- Eight of these hold the pivot pins of lift actuators and gas struts on a sweeper's deck, a 4 mm steel plate.
- Pin: 6 mm, its axis parallel to the deck and 26 mm from the deck's face.
- Six work in pairs, 21 mm apart, with an actuator eye 20 mm wide and 10 mm in radius between them. The actuator pushes or pulls 1,500 N square to the deck and tilts a few degrees.
- Two stand alone beside a strut eye 5 mm wide, loaded with 100 N.
- The welder must be able to place each one without measuring.
- Dusty, sometimes wet.
- 2,400 a year.

The actuator sets the load: 750 N on each lug of a pair. In 4 mm S235 the pin presses with 750 / (6 x 4) = 31 MPa, and the section beside the hole, 19 x 4 mm, carries about 10 MPa. So the deck's own sheet thickness is plenty, and one pattern can serve the struts too.

It is laser cut flat. The foot is 40 mm wide for a long weld, and the sides taper to a rounded head 10 mm above the pin's axis. The hole is 6.3 mm, so the pin goes in by hand after painting.

A tab 14 mm wide and 2.5 mm deep drops into a slot in the deck and finds the place. Being shorter than the deck is thick, it doesn't stand out on the far side.

The part in FreeCAD (millimetres):

```python
"""Lug."""

import FreeCAD as App
import Part
from FreeCAD import Vector

PLATE = 4
LUG_H = 26
LUG_W = 40
LUG_R = 10
LUG_TAB = (14, 2.5)
PIN_HOLE = 6.3


def lug_blank(height):
    top = height + LUG_R
    points = [
        Vector(-LUG_W / 2, 0, 0),
        Vector(-LUG_TAB[0] / 2, 0, 0),
        Vector(-LUG_TAB[0] / 2, -LUG_TAB[1], 0),  # finds its slot for welding
        Vector(LUG_TAB[0] / 2, -LUG_TAB[1], 0),
        Vector(LUG_TAB[0] / 2, 0, 0),
        Vector(LUG_W / 2, 0, 0),
        Vector(LUG_R, top, 0),
        Vector(-LUG_R, top, 0),
    ]
    blank = Part.Face(Part.makePolygon(points + points[:1])).extrude(Vector(0, 0, PLATE))
    # the two upright edges at the top corners
    corners = [
        e for e in blank.Edges
        if abs(e.CenterOfMass.z - PLATE / 2) < 1e-3 and abs(e.CenterOfMass.y - top) < 1e-3
    ]
    return blank.makeFillet(LUG_R - 2, corners)


def make_lug():
    pin_hole = Part.makeCylinder(PIN_HOLE / 2, PLATE + 2, Vector(0, LUG_H, -1))
    return lug_blank(LUG_H).cut(pin_hole)


result = make_lug()
Part.show(result)
```
